Insulation is needed between the copper wires and the iron slots of a motor stator that is fed from a 200 V inverter.

- The core is 165 mm long and has 36 slots. Measured from the motor's axis, each slot runs from 71 to 95.9 mm. It is 6.4 mm wide at the inner end, widens to 9.8 mm, and has a round bottom of 4.9 mm radius.
- A slot holds 100 wires of 1.0 mm, put in through a 3.2 mm mouth on the bore side.
- A separate wedge then closes the slot. It slides inside the insulation between 71 and 74.5 mm from the axis.
- The coils start to spread 5 mm beyond each end of the core.
- The winding may reach 155 °C and is varnished.
- One per slot, 108,000 a year.

Aramid paper stands 155 °C and takes varnish. At 108,000 a year the blanks are cut on a steel-rule die, then formed hot round a mandrel of the slot's shape, so each liner lies against the iron and takes no more room than its thickness.

That thickness is 0.25 mm. Round a path of some 55 mm it uses 55 x 0.25 = 14 mm² of a slot of about 200 mm², or 7% of the room for copper.

The liner covers both sides and the round bottom and stays open toward the bore, where the wires come in. Its legs run right up to 71 mm, which gives the wedge 3.5 mm of paper to lap.

It is 173 mm long, so 4 mm stands out at each end. The wires leave the slot over paper, not over the core's sharp edge, and the cuff stops 1 mm before the coils spread.

The model, in build123d:

```python
"""Slot liner."""

from math import cos, pi, sin, tan
from build123d import *

STATOR_L = 185
BORE_R = 70
END_PACKET = 10
CORE_L = STATOR_L - 2 * END_PACKET
SLOTS = 36
TOOTH_W = 6
SLOT_TOP = 71
SLOT_ROUND = 91
LINER_T = 0.25
CUFF = 4
SLOT_LEAN = pi / SLOTS  # the teeth have parallel sides
SLOT_R = SLOT_ROUND * sin(SLOT_LEAN) - TOOTH_W / 2


def slot_half(inset, x):
    """Half a slot's width at the radius x."""
    return x * tan(SLOT_LEAN) - (TOOTH_W / 2 + inset) / cos(SLOT_LEAN)


def slot(inset, start):
    """A slot's section along X, from the radius start outward."""
    r = SLOT_R - inset
    x, y = SLOT_ROUND - r * sin(SLOT_LEAN), r * cos(SLOT_LEAN)
    narrow = slot_half(inset, start)
    with BuildSketch() as section:
        with BuildLine():
            Polyline((x, y), (start, narrow), (start, -narrow), (x, -y))
            ThreePointArc((x, -y), (SLOT_ROUND + r, 0), (x, y))
        make_face()
    return section.sketch


LINER_L = CORE_L + 2 * CUFF

with BuildPart() as part:
    with BuildSketch():
        add(slot(0, SLOT_TOP))
        add(slot(LINER_T, BORE_R), mode=Mode.SUBTRACT)
    extrude(amount=LINER_L)

result = part.part
```
